A rubber wiping seal at the end of a miniature carriage needs a stiff flat back, to which it is bonded. Design that back. Widths are from the mid-plane, heights from the bed.

It lies on a plastic cap that covers 19.4 mm in width and heights from 2.2 to 9.6. Two M1.6 screws at ±5, 8.2 up, with 2.5 mm heads, clamp it with about 60 N each. A 1.4 mm grease port in the cap sits at the middle, 8.2 up, and must stay open.

Spring wire ends lie in grooves in the cap's face. Their upright toes, 0.4 mm thick at ±5.45 and reaching 6.0 up, must be covered so that they cannot lift out.

The rail, 9 wide and 6.5 high, with 0.3 mm chamfers along its top edges, passes through. The back must never scrape it, even before the seal is centred. Keep it under 0.5 mm thick. Humid rooms, grease. 100,000 a year.

A flat piece with holes, wanted 100,000 times a year, is a job for a progressive die. I use 0.3 mm stainless 304 strip, tumbled to take off the burr and blackened. Under a screw head the pressure is 60 N / 2.4 mm² = 25 MPa, which the steel carries without creeping.

The outline follows the cap. The rail window is 10 mm wide and reaches 7 mm up, so steel stays 0.5 mm from the rail at the sides and top and 0.35 mm at the corners, enough to allow for centring. The window cannot be much wider: the wires' toes begin at 5.25 mm from the middle, and the steel must start before that to cover them. It starts at 5 mm.

Screw holes are 1.8 mm. The port hole is 1.6 mm, slightly larger than the cap's, so a small shift does not close it. The thinnest web, between port and window, is 0.4 mm, still more than the strip's thickness, so it can be punched.

CAD program (CadQuery, mm):

```python
"""Seal core. The seal's flat steel back, on which the screws bear. The rubber lies on z = 0."""

import cadquery as cq

CORE_T = 0.3
CAP_W = 19.4
CAP_TOP = 9.6
CAP_BOTTOM = 2.2
CAP_EDGE = 0.5
PORT_Y = 8.2
SEAL_PORT_D = 1.6
CORE_WINDOW, CORE_BRIDGE, CORE_CORNER = 10, 7, 0.8
SCREW_X = 5
SCREW_HOLE = 1.8

window = (
    cq.Workplane("XY", origin=(0, 0, -CORE_T))
    .box(CORE_WINDOW, 2 * CORE_BRIDGE, CORE_T, centered=(True, True, False))
    .edges("|Z")
    .chamfer(CORE_CORNER)
)

core = (
    cq.Workplane("XY", origin=(0, CAP_BOTTOM, -CORE_T))
    .box(CAP_W, CAP_TOP - CAP_BOTTOM, CORE_T, centered=(True, False, False))
    .edges("|Z")
    .chamfer(CAP_EDGE)
    .cut(window)
)

result = (
    core.faces(">Z")
    .workplane(origin=(0, 0, 0))
    .pushPoints([(SCREW_X, PORT_Y), (-SCREW_X, PORT_Y)])
    .hole(SCREW_HOLE)
    .faces(">Z")
    .workplane(origin=(0, 0, 0))
    .pushPoints([(0, PORT_Y)])
    .hole(SEAL_PORT_D)
)
```
